This bar holds two burettes side by side on a lab stand; 5,000 a year. Datum: bar centre, x along it, y toward the jaws, z up.
- Mount: spigot 7.95 x 8.8 mm along y, shoulder at y -6.5. A 2.5 x 12 pin crosses it along z at y -2.5, hidden from above.
- Jaw tongues, 4.5 thick, hinge at (±16.2, 11.2). Their tails, 7.5 long, must stop on the bar at 31° open.
- M5 studs pivot at (±30.2, -2.2), rocking 7° outward and 12.5° inward, feet 3 mm below. Springs, 9 mm outside, seat round them at y 1.8.
- Pivot pins: 2.5 mm, with 1.8 mm tails 1.3 long.
- Tubes of 8 to 35 mm stand at x ±69. A 10.5 mm wide finger presses them toward -y with 20 N; they must resist 300 N mm of tilt.
- Rubber tubing, 5 mm bore, covers the tube rests.
- Overload: finger 240 N, stud 900 N, hinge 660 N.
- Caustic splashes.

Tilt decides the ends. Two V prongs at z ±17 resist 20 x 17 = 340 N mm toward the finger, which passes between them; along the bar, rubber friction helps the flanks. The prongs are 6 mm round, so that the tubing slides on and stretches to grip.

I gravity die cast the bar in CC754S brass and plate it with nickel against the splashes. The parting runs along the bar's mid-plane and follows the prongs; clevises and stud slots are cored, with 2 degrees of draft.

The overload balances within each half, so the bar is only 11.5 mm wide at the hinges. At the studs, where bending peaks, it is 18.5 wide with a boss behind. Just outside the boss, 240 N x 28.7 mm on about 17 x 5 mm gives 98 MPa, against a proof stress of 120.

A web in each clevis stops the jaw's tail. The hub is reamed to 8 mm, and its cross hole is blind from below. The pivot holes step from 2.6 to 1.9 mm, so each pin has a shoulder to land on.

The part in CadQuery (millimetres):

```python
"""Crossbar."""

from math import cos, radians, sin, sqrt, tan
import cadquery as cq

DRAFT = 2  # degrees, on the die castings
SEAM_H, SEAM_W, SEAM_SLOPE = 0.25, 1.4, 30  # the bead along their parting
CHAMFER = 0.5
BAR_T, BAR_EDGE = 5, 1
BAR_W, BAR_WIDE, BAR_END_R, BAR_BLEND = 11.5, 18.5, 1.5, 6
BAR_PLAN = [(21.5, BAR_W), (27, BAR_WIDE), (37, BAR_WIDE), (46, 15), (50, 20.5), (52.5, 18.5)]  # x and width: widened where the stud bends it most, and again at the fork
HUB_D, HUB_DROP = 14.6, 6.5
SPIGOT_D = 8
DOWEL_D = 2.5
DOWEL_Y, DOWEL_TOP = -2.5, 5.4  # it goes in from below
HINGE_X, HINGE_Y = 16.2, 11.2
LUG_W, LUG_TOP, LUG_R, LUG_ROOT = 10.8, 13.8, 4.8, 1.2
CLEVIS_W = 5
TONGUE_EDGE = 0.6
CLEVIS = [(-7, 4), (-7, BAR_T / 2 - HINGE_Y), (2.65, BAR_T / 2 - HINGE_Y), (3.1, -3), (7, -3), (7, 4)]  # its web stops the jaw
STUD_X, STUD_PIN_Y = 30.2, -2.2
BOSS_D, BOSS_DROP, BOSS_BORE, BOSS_ROOT = 12.5, 5.8, 7.6, 1.8
BOSS_W = BAR_WIDE + 0.8  # oval; the bar's sides leave a flat on it for the pin's head
ROCK_SLOT_L, ROCK_SLOT_W, ROCK_SLOT_SHIFT = 7.2, 5.6, 0.2  # the stud rocks in it
PIN_SLOT_L, PIN_SLOT_DEPTH = 7, 4  # its cheeks carry the pin close to the stud
CUP_D = 9.5
BAR_CUP = 0.7
PIN_D, PIN_PLAY = 2.5, 0.1
PIN_HEAD_D = 3.6
TAIL_D = 1.8
TAIL_L = 1.3
RIM_D = 2.8
PRONG_D, PRONG_Z = 6, 17
FORK_X, KNEE_X, VEE_X, VEE_Y = 47.5, 56.5, 68.7, -10.5
VEE_SLOPE, VEE_FLANK = 39, 18
FORK_R, KNEE_R, VEE_R = 5, 7, 4.5
SLEEVE_OVER = 1
TONGUE = [(6.5, 7), (-4.6, 7), (-3.6, -7.5), (-1.2, -7.5), (4.2, 0.5), (4.6, 4.3), (6.5, 5.6)]  # its tail is the opening stop
SLOPE = tan(radians(DRAFT))
PLAN = cq.Plane((0, 0, 0), (1, 0, 0), (0, 1, 0))  # the parting of the die castings
HINGES = [(HINGE_X, HINGE_Y), (-HINGE_X, HINGE_Y)]
STUD_PINS = [(STUD_X, STUD_PIN_Y), (-STUD_X, STUD_PIN_Y)]
HINGE_GRIP = BAR_W - 2 * SLOPE * (HINGE_Y - PIN_HEAD_D / 2)
STUD_GRIP = BAR_WIDE - 2 * SLOPE * (-STUD_PIN_Y - RIM_D / 2)
PIN_HOLE = PIN_D + PIN_PLAY
DRILL_POINT = 0.3  # of its diameter


def make_wire(stops):
    """Single points and arcs of three points, joined by straight lines."""
    edges = []
    for i, stop in enumerate(stops):
        if i and (stop[0] - stops[i - 1][-1]).Length > 0.001:
            edges.append(cq.Edge.makeLine(stops[i - 1][-1], stop[0]))
        if len(stop) == 3:
            edges.append(cq.Edge.makeThreePointArc(*stop))
    return cq.Wire.assembleEdges(edges)


def prong_corners(hand, short=0):
    """Fork, knee, V and tip of one prong."""
    slope, flank, z = radians(VEE_SLOPE), VEE_FLANK - short, hand * PRONG_Z
    return [cq.Vector(FORK_X, 0, 0), cq.Vector(KNEE_X, VEE_Y + (VEE_X - KNEE_X) * tan(slope), z), cq.Vector(VEE_X, VEE_Y, z),
            cq.Vector(VEE_X + flank * cos(slope), VEE_Y + flank * sin(slope), z)]


def make_fork():
    upper, lower = prong_corners(1, SLEEVE_OVER), prong_corners(-1, SLEEVE_OVER)
    corners = [*upper[:0:-1], *lower]
    stops = [(corners[0],)]
    for before, corner, after, r in zip(corners, corners[1:], corners[2:], [VEE_R, KNEE_R, FORK_R, KNEE_R, VEE_R]):
        u, v = (corner - before).normalized(), (after - corner).normalized()
        half = u.getAngle(v) / 2
        stops.append((corner - u * (r * tan(half)), corner + (v - u).normalized() * (r / cos(half) - r), corner + v * (r * tan(half))))
    stops.append((corners[-1],))
    return (
        cq.Workplane(cq.Plane(origin=upper[3], normal=upper[2] - upper[3]))
        .circle(PRONG_D / 2)
        .sweep(cq.Workplane(obj=make_wire(stops)), transition="transformed")
        .faces("%PLANE").edges().fillet(0.4 * PRONG_D)
    )


def make_boss(d, drop, width):
    """A drafted boss behind the bar, round or oval, with a root that runs out into it."""
    r, root, straight = d / 2, -BAR_T / 2, (width - d) / 2
    rim, heel = (r - SLOPE * drop, -drop), (r + SLOPE * root, root - 0.3)
    half = (
        cq.Sketch()
        .polygon([(0, 0), (0, -drop), rim, heel, (r + BOSS_ROOT, root + 0.1),
                  (r + 2 * BOSS_ROOT, root / 2), (r + 2 * BOSS_ROOT, 0), (0, 0)])
        .vertices(cq.selectors.NearestToPointSelector(heel)).fillet(BOSS_ROOT)
        .reset()
        .vertices(cq.selectors.NearestToPointSelector(rim)).fillet(BAR_EDGE)
        .reset()
    )
    if not straight:
        return cq.Workplane("XY").placeSketch(half).revolve(360, (0, 0, 0), (0, -1, 0))
    end = cq.Workplane("XY", origin=(0, 0, straight)).placeSketch(half).revolve(180, (0, 0, 0), (0, -1, 0))
    middle = cq.Workplane("XY").placeSketch(half).extrude(straight, both=True)
    return middle.union(middle.mirror("YZ")).union(end).union(end.mirror("XY"))


def make_blade(outline, thickness):
    """The tongue, or its room in the clevis: drafted, and of that thickness at the hinge."""
    x = TONGUE[0][0]
    side = (
        cq.Sketch()
        .polygon([*outline, outline[0]])
        .vertices(cq.selectors.BoxSelector((-x, -2 * LUG_W, -1), (x, 2 * LUG_W, 1))).fillet(BAR_EDGE)
        .reset()
    )
    wedge = (
        cq.Workplane("YZ")
        .polyline([(y * LUG_W, z * (thickness / 2 + SLOPE * y * LUG_W)) for y, z in [(-1, -1), (1, -1), (1, 1), (-1, 1)]])
        .close()
        .extrude(LUG_W, both=True)
    )
    return (
        cq.Workplane("XY").placeSketch(side).extrude(thickness, both=True)
        .intersect(wedge)
        .faces(">Z or <Z").edges().fillet(TONGUE_EDGE)
    )


def make_outline(level, grow):
    """The outline of the bar and its hub, at that height over the parting, grown evenly all round."""
    side, hub = BAR_W / 2, HUB_D / 2
    corners = [cq.Vector(x, z) for x, z in [
        (0, -side), *[(x, -w / 2) for x, w in BAR_PLAN], (FORK_X, 0), *[(x, w / 2) for x, w in BAR_PLAN[::-1]], (0, side)]]  # it runs out into the prongs
    blend = cq.Vector(sqrt((hub + BAR_BLEND) ** 2 - (side + BAR_BLEND) ** 2), side + BAR_BLEND)
    out = blend.normalized()

    # centre, radius (negative in a hollow), and the outward normals at both ends
    arcs = [(cq.Vector(blend.x, -blend.y), -BAR_BLEND, cq.Vector(out.x, -out.y), cq.Vector(0, -1))]
    for before, corner, after in zip(corners, corners[1:], corners[2:]):
        u, v = (corner - before).normalized(), (after - corner).normalized()
        n, m = cq.Vector(u.y, -u.x), cq.Vector(v.y, -v.x)
        r = BAR_END_R if corner.x > BAR_PLAN[-2][0] - CHAMFER else BAR_BLEND
        if u.cross(v).z < 0:
            r = -r
        arcs.append((corner - (n + m) * (r / (1 + n.dot(m))), r, n, m))
    arcs.append((blend, -BAR_BLEND, cq.Vector(0, 1), out))
    arcs.append((cq.Vector(0, 0), hub, out, cq.Vector(-out.x, out.y)))
    arcs += [(c * -1, r, n * -1, m * -1) for c, r, n, m in arcs]

    stops = []
    for c, r, n, m in arcs:
        points = [c + normal * (r + grow) for normal in (n, (n + m).normalized(), m)]
        stops.append([cq.Vector(p.x, level, p.y) for p in points])
    return make_wire(stops)


def make_drafted(height, angle, grow=0):
    """An outline on the parting, drawn out into both halves of the die."""
    half = cq.Solid.makeLoft([make_outline(0, grow), make_outline(height, grow - height * tan(radians(angle)))], True)
    return cq.Workplane(obj=half).mirror("XZ", union=True)


def make_crossbar_casting():
    drafted = make_drafted(LUG_TOP + 1, DRAFT)

    stud_boss = make_boss(BOSS_D, BOSS_DROP, BOSS_W)
    bosses = (
        make_boss(HUB_D, HUB_DROP, HUB_D)
        .union(stud_boss.translate((STUD_X, 0, 0)))
        .union(stud_boss.translate((-STUD_X, 0, 0)))
        .intersect(drafted)
    )

    # bar and hinge lugs
    top = LUG_W / 2 - SLOPE * LUG_TOP
    lug = (
        cq.Workplane("XY")
        .polyline([(-LUG_W / 2, 0), (LUG_W / 2, 0), (top, LUG_TOP), (-top, LUG_TOP)])
        .close()
        .extrude(BAR_WIDE, both=True)
        .edges("|Z and >Y").fillet(LUG_R)
    )
    bar = (
        cq.Workplane("XY")
        .box(2 * KNEE_X, BAR_T, 2 * BAR_WIDE)
        .union(lug.translate((HINGE_X, 0, 0)))
        .union(lug.translate((-HINGE_X, 0, 0)))
        .edges("|Z")
        .edges(cq.selectors.BoxSelector((-STUD_X, BAR_T / 2 - 0.01, -1), (STUD_X, BAR_T / 2 + 0.01, 1)))
        .fillet(LUG_ROOT)
        .intersect(drafted)
    )
    bar = (
        bar.edges()
        .filter(lambda e: abs(abs(e.Center().y) - BAR_T / 2) < 0.01 and abs(e.Center().z) > 1)
        .fillet(BAR_EDGE)
        .union(bosses)
        .union(make_drafted(SEAM_W / 2, SEAM_SLOPE, SEAM_H))
    )

    fork = make_fork()
    clevis = make_blade(CLEVIS, CLEVIS_W).translate((HINGE_X, HINGE_Y, 0))
    bar = (
        bar.union(fork)
        .union(fork.rotate((0, 0, 0), (0, 1, 0), 180))
        .cut(clevis)
        .cut(clevis.rotate((0, 0, 0), (0, 1, 0), 180))
    )

    rock_slots = (
        cq.Workplane(PLAN)
        .rarray(2 * (STUD_X - ROCK_SLOT_SHIFT), 1, 2, 1)
        .slot2D(ROCK_SLOT_L, ROCK_SLOT_W)
        .extrude(BAR_T, taper=-DRAFT)
    )
    pin_slots = (
        cq.Workplane("XZ")
        .rarray(2 * STUD_X, 1, 2, 1)
        .slot2D(PIN_SLOT_L, ROCK_SLOT_W)
        .extrude(PIN_SLOT_DEPTH, taper=-DRAFT)
    )
    bores = (
        cq.Workplane("XZ")
        .workplane(offset=PIN_SLOT_DEPTH)
        .rarray(2 * STUD_X, 1, 2, 1)
        .circle(BOSS_BORE / 2)
        .extrude(BOSS_DROP, taper=-DRAFT)
    )
    cups = (
        cq.Workplane(PLAN)
        .workplane(offset=BAR_T / 2 - BAR_CUP)
        .rarray(2 * STUD_X, 1, 2, 1)
        .circle(CUP_D / 2)
        .extrude(BAR_T, taper=-DRAFT)
    )
    return bar.cut(rock_slots).cut(pin_slots).cut(bores).cut(cups)


def make_drilling(d):
    """A blind hole from above: its full diameter ends at z = 0."""
    return (
        cq.Workplane("XZ")
        .polyline([(0, -DRILL_POINT * d), (d / 2, 0), (d / 2, 2 * BAR_WIDE), (0, 2 * BAR_WIDE)])
        .close()
        .revolve(360, (0, 0, 0), (0, 1, 0))
    )


bar = (
    make_crossbar_casting()
    .cut(cq.Workplane("XZ").circle(SPIGOT_D / 2).extrude(HUB_D, both=True))
    .cut(make_drilling(DOWEL_D).rotate((0, 0, 0), (1, 0, 0), 180).translate((0, DOWEL_Y, DOWEL_TOP)))
)
for places, grip in ((HINGES, HINGE_GRIP), (STUD_PINS, STUD_GRIP)):
    for x, y in places:
        bar = (
            bar.cut(cq.Workplane("XY", origin=(x, y, 0)).circle((TAIL_D + PIN_PLAY) / 2).extrude(-grip))
            .cut(make_drilling(PIN_HOLE).translate((x, y, TAIL_L - grip / 2)))
        )

result = bar
```
